Design the removable left end plate of a flail mower's head. It carries the rotor's drive end and the shaft that drives it by belt. The rotor goes in and out when the plate is off.

From the rotor's axis, mm rearward and up:

- Two flanged bearings, at (0, 0) and (314, 24), each with four M10 bolts on a 70 mm square. Shaft parts up to 33 mm pass through.
- Tapped M8 holes in the head's welded flange: (152, 14), (59, 139), (−145, 25). The flange's upper outline, which the plate covers, has its corners at (−177, 7), (−188, 55), (−188, 104), (−131, 104), (−77, 176), (58, 184), (165, 76).
- Skid bolts, M10: (124, −37), (−100, −39). The skid, 5 mm thick, passes under the plate's edge; its outside runs through (171, −71), (141, −151), (−108, −140), (−135, −107).
- Front guard, M8: (−68, 157), (−25, 165). Chain rod, M8: (−167, 76).
- Belt cover posts, M8: (77, −11), (246, −11).
- Belt tensioner bolt, M10, at 181 rearward, adjustable from 54 to 91 up.
- The belt draws the bearings together with about 1.1 kN, at their middles, 16 mm outside the plate.
- Stones, stumps and wet clippings; 200 a year.

The belt runs true only if both bearings keep their spacing, so they share one plate and one laser cut. The plate is 5 mm S355. How it takes a stump is to be tested.

Its front part closes the end of the head. From there a deep arm runs rearward to the second bearing. The belt's 1.1 kN acts along this arm, but 16 + 2.5 = 18.5 mm from the middle of the sheet, so it also bends it: 1.1 kN × 18.5 mm is 20 N m. Beside the second bearing's bolt holes some 170 mm of metal is left, which makes 6 × 20 350 / (170 × 5²) = 29 MPa, far below the 355 MPa at which the steel yields.

The shaft holes are 44 mm. They clear a 33 mm neck by 5.5 mm all round and leave the bearings' bolt holes plenty of metal. Three M8 clearance holes match the tapped flange, so those bolts are undone from outside. An upright slot, 11 mm wide with 37 mm of travel, sets the belt tensioner. Free corners are rounded to 10 mm, but not the two under the arm's root, by the skid's end. The outer one stays sharp. The inner one has a radius of 3 mm, since a crack can start in a sharp corner there. The edge between the two is only 5 mm long, too short for a radius of 10 mm, and the smaller rounding clears the skid by 2 mm.

The part in FreeCAD (millimetres):

```python
"""Drive plate.

x runs to the rear and y up. The origin is the whole machine's, so the rotor's axis lies at (-489, 171).
The inner face, against the head's flange, is z = 0, and the plate grows outward.
"""

import math

import FreeCAD as App
import Part
from FreeCAD import Vector

SIDES = (-1, 1)  # both ways from a middle
CLEAR = {3: 3.4, 4: 4.5, 6: 6.6, 8: 9, 10: 11, 12: 13.5}  # ISO 273 medium
EDGE_BREAK = 0.3  # brushes break the cut edges of large sheets; small pieces are tumbled instead
UCF_E = 70
END_T = 5
ROTOR = (-489, 171)
END_TOE = (-641, 93)
END_TOP = [(-666, 178), (-677, 226), (-677, 275), (-620, 275), (-566, 347), (-431, 355), (-324, 247)]
SHAFT_HOLE = 44
SKID = [(-318, 100), (-348, 20), (-597, 31), (-624, 64)]
SKID_T = 5
SKID_R = 10
SKID_BOLTS = [(-365, 134), (-589, 132)]
FLANGE_BOLTS = [(-337, 185), (-430, 310), (-634, 196)]
DRIVE_ARM = [(-272, 345), (-101, 250), (-101, 163), (-135, 120), (-324, 107)]
ARM_ROOT_R = 3  # in the inner corner under the arm, where a crack could start; it clears the skid's end by 2
CURTAIN = (-656, 247)
PUSH_Y = -557
PUSH_BOLTS = [(PUSH_Y, 328), (-514, 336)]
PIVOT = (-175, 195)
ROTOR_JOCKEY, ROTOR_JOCKEY_TRAVEL = (-308, 248), (-23, 14)  # lowered, it takes up 24 of belt; taken off, it leaves 26 of slack
COVER_POSTS = [(-412, 160), (-243, 160)]


def beside(start, end, gap):
    """The line that runs gap to the right of start to end."""
    step = Vector(end[1] - start[1], start[0] - end[0], 0).normalize() * gap
    return (start[0] + step.x, start[1] + step.y), (end[0] + step.x, end[1] + step.y)


def crossing(first, second):
    a, b, c, d = (Vector(*p, 0) for p in (*first, *second))
    point = a + (b - a) * ((c - a).cross(d - c).z / (b - a).cross(d - c).z)
    return point.x, point.y


def shifted(points, gap):
    """The polyline that runs gap to the right of points."""
    lines = [beside(a, b, gap) for a, b in zip(points, points[1:])]
    return [lines[0][0], *(crossing(a, b) for a, b in zip(lines, lines[1:])), lines[-1][1]]


def square(at, side=UCF_E):
    return [(at[0] + a * side / 2, at[1] + b * side / 2) for a in SIDES for b in SIDES]


def rounded(points, radii):
    """A polygon with round corners: one radius for each."""
    corners = []
    for i, (point, r) in enumerate(zip(points, radii)):
        corner = Vector(*point, 0)
        back = (Vector(*points[i - 1], 0) - corner).normalize()
        ahead = (Vector(*points[(i + 1) % len(points)], 0) - corner).normalize()
        half = back.getAngle(ahead) / 2
        reach = r / math.tan(half)
        middle = corner + (back + ahead).normalize() * (r / math.sin(half) - r)
        corners.append((corner + back * reach, middle, corner + ahead * reach))
    edges = []
    for i, (start, middle, end) in enumerate(corners):
        if radii[i]:
            edges.append(Part.Arc(start, middle, end).toShape())
        edges.append(Part.LineSegment(end, corners[(i + 1) % len(corners)][0]).toShape())
    return Part.Face(Part.Wire(edges))


def holes(points, diameter):
    return [Part.makeCylinder(diameter / 2, END_T + 2, Vector(x, y, -1)) for x, y in points]


def slot(at, travel, width):
    """An upright slot, with travel between the centres of its ends."""
    x, r = at[0], width / 2
    low, high = at[1] - travel / 2, at[1] + travel / 2
    wire = Part.Wire([
        Part.LineSegment(Vector(x + r, low, -1), Vector(x + r, high, -1)).toShape(),
        Part.Arc(Vector(x + r, high, -1), Vector(x, high + r, -1), Vector(x - r, high, -1)).toShape(),
        Part.LineSegment(Vector(x - r, high, -1), Vector(x - r, low, -1)).toShape(),
        Part.Arc(Vector(x - r, low, -1), Vector(x, low - r, -1), Vector(x + r, low, -1)).toShape(),
    ])
    return Part.Face(wire).extrude(Vector(0, 0, END_T + 2))


END_PLATE = [*shifted(SKID, SKID_T + 0.5)[:-1], END_TOE, *END_TOP]


def end_holes():
    """The holes that both ends of the head have."""
    return [
        *holes([ROTOR], SHAFT_HOLE),
        *holes([*square(ROTOR), *SKID_BOLTS], CLEAR[10]),
        *holes([*PUSH_BOLTS, CURTAIN], CLEAR[8]),
    ]


outline = rounded([*END_PLATE[:-1], *DRIVE_ARM], [0, *[SKID_R] * (len(END_PLATE) + len(DRIVE_ARM) - 3), ARM_ROOT_R])
low, high = ROTOR_JOCKEY_TRAVEL
plate = outline.extrude(Vector(0, 0, END_T)).cut([
    *end_holes(),
    *holes([PIVOT], SHAFT_HOLE),
    *holes(square(PIVOT), CLEAR[10]),
    *holes([*FLANGE_BOLTS, *COVER_POSTS], CLEAR[8]),
    slot((ROTOR_JOCKEY[0], ROTOR_JOCKEY[1] + (low + high) / 2), high - low, CLEAR[10]),
])

# The edges round both faces
cut_edges = [e for e in plate.Edges if abs(e.CenterOfMass.z - END_T / 2) > END_T / 4]
result = plate.makeChamfer(EDGE_BREAK, cut_edges)
Part.show(result)
```
